This part joins a small electric gripper to a robot's wrist. The gripper's motor stands on it. Datum: the wrist face and its axis.

- Wrist: 31.5 H7 bore; four M6 threads on a 50 mm circle at 0, 90, 180 and 270 degrees; a 6 mm dowel on the same circle at 45 degrees.
- The wrist screws are M6 x 10 button heads, 10.5 across and 3.3 high, fitted before the motor.
- Motor: a 42.3 mm square, flat rear face, sides parallel to the 0 and 90 degree lines. It partly covers the wrist screws.
- At (15.5, -15.5) and (-15.5, 15.5) the motor has recesses 6 across and 3.3 deep. An M3 screw comes down through each and ends 1.6 mm beyond the rear face.
- The motor must be centred and clocked, and lift off again.
- Load: 0.5 kg held 134 mm from the wrist, plus a 0.56 kg gripper.
- 1,000 a year; keep it light.

The M3 screws end only 1.6 mm past the motor, too little thread in a flat face. So I raise two spigots into the motor's recesses, 5.9 across and 3 high, and tap them right through. That gives 4.6 mm of thread, and the same spigots centre and clock the motor with 0.1 mm of play.

The disc is 63 across and 6 thick, in 6061-T6. Counterbores 4 mm deep sink the 3.3 mm heads below the face that the motor stands on, and leave 2 mm under them.

The wrist side is round, so it is turned: a boss of 31.48 x 3 that anodising brings to h7, with a 0.5 mm lead-in. A hollow 25 across and 6 deep takes out weight and leaves 3 mm of floor. The motor side is milled round the spigots, then drilled, reamed for the dowel and tapped.

The part in CadQuery (millimetres):

```python
"""Robot flange. z = 0 is the face that lies on the wrist."""

import math
import cadquery as cq

M3 = 3
LEAD_IN = 0.3  # chamfer at the mouth of a hole
EDGE = 0.3  # edge break
FLANGE_D = 63
FLANGE_T = 6
WRIST_PCD = 50
WRIST_HOLE = 6.6
WRIST_CBORE = 11
WRIST_CBORE_DEPTH = 4
CENTRING_D, CENTRING_H = 31.48, 3  # h7 once anodised, for the wrist's 31.5 H7 bore
CENTRING_LEAD_IN = 0.5
HOLLOW_D, HOLLOW_DEPTH = 25, 6  # lightens the centring boss
DOWEL_HOLE, DOWEL_ANGLE = 6, 45  # H7, on the bolt circle
SPIGOT_D, SPIGOT_H = 5.9, 3  # two, tapped for the base screws; they centre and clock the motor in its free screw recesses, with 0.1 of play
NOSE_R = 0.4  # turned inside corner
MOTOR_PITCH = 31
MOTOR_HOLES = [(x * MOTOR_PITCH / 2, y * MOTOR_PITCH / 2) for x, y in ((1, -1), (1, 1), (-1, 1), (-1, -1))]


def polar(radius, angle, across=0):
    """The point at that radius and angle, moved sideways by across."""
    a = math.radians(angle)
    return (radius * math.cos(a) - across * math.sin(a), radius * math.sin(a) + across * math.cos(a))


WRIST_HOLES = [polar(WRIST_PCD / 2, 90 * k) for k in range(4)]
DOWEL_AT = polar(WRIST_PCD / 2, DOWEL_ANGLE)
BASE_SCREWS = MOTOR_HOLES[::2]

# the turned body: hollow, centring boss and flange
flange = (
    cq.Workplane("XZ")
    .moveTo(0, HOLLOW_DEPTH - CENTRING_H)
    .lineTo(HOLLOW_D / 2, HOLLOW_DEPTH - CENTRING_H)
    .lineTo(HOLLOW_D / 2, EDGE - CENTRING_H)
    .lineTo(HOLLOW_D / 2 + EDGE, -CENTRING_H)
    .lineTo(CENTRING_D / 2 - CENTRING_LEAD_IN, -CENTRING_H)
    .lineTo(CENTRING_D / 2, CENTRING_LEAD_IN - CENTRING_H)
    .lineTo(CENTRING_D / 2, -NOSE_R)
    .tangentArcPoint((NOSE_R, NOSE_R))
    .lineTo(FLANGE_D / 2 - EDGE, 0)
    .lineTo(FLANGE_D / 2, EDGE)
    .lineTo(FLANGE_D / 2, FLANGE_T - EDGE)
    .lineTo(FLANGE_D / 2 - EDGE, FLANGE_T)
    .lineTo(0, FLANGE_T)
    .close()
    .revolve(360, (0, 0, 0), (0, 1, 0))
)

spigots = (
    cq.Workplane("XY", origin=(0, 0, FLANGE_T))
    .pushPoints(BASE_SCREWS)
    .circle(SPIGOT_D / 2)
    .extrude(SPIGOT_H)
    .faces(">Z")
    .edges()
    .chamfer(EDGE)
)

result = (
    flange.union(spigots)
    .copyWorkplane(cq.Workplane("XY", origin=(0, 0, FLANGE_T)))
    .pushPoints(WRIST_HOLES)
    .cboreHole(WRIST_HOLE, WRIST_CBORE, WRIST_CBORE_DEPTH)
    .copyWorkplane(cq.Workplane("XY", origin=(0, 0, FLANGE_T + SPIGOT_H)))
    .pushPoints([DOWEL_AT])
    .hole(DOWEL_HOLE)
    .pushPoints(BASE_SCREWS)
    .hole(M3)
    # both mouths of the dowel hole, the upper mouths of the counterbores
    .edges("%CIRCLE")
    .filter(
        lambda e: abs(2 * e.radius() - DOWEL_HOLE) < 1e-4
        or (abs(2 * e.radius() - WRIST_CBORE) < 1e-4 and e.Center().z > FLANGE_T - WRIST_CBORE_DEPTH / 2)
    )
    .chamfer(LEAD_IN)
)
```
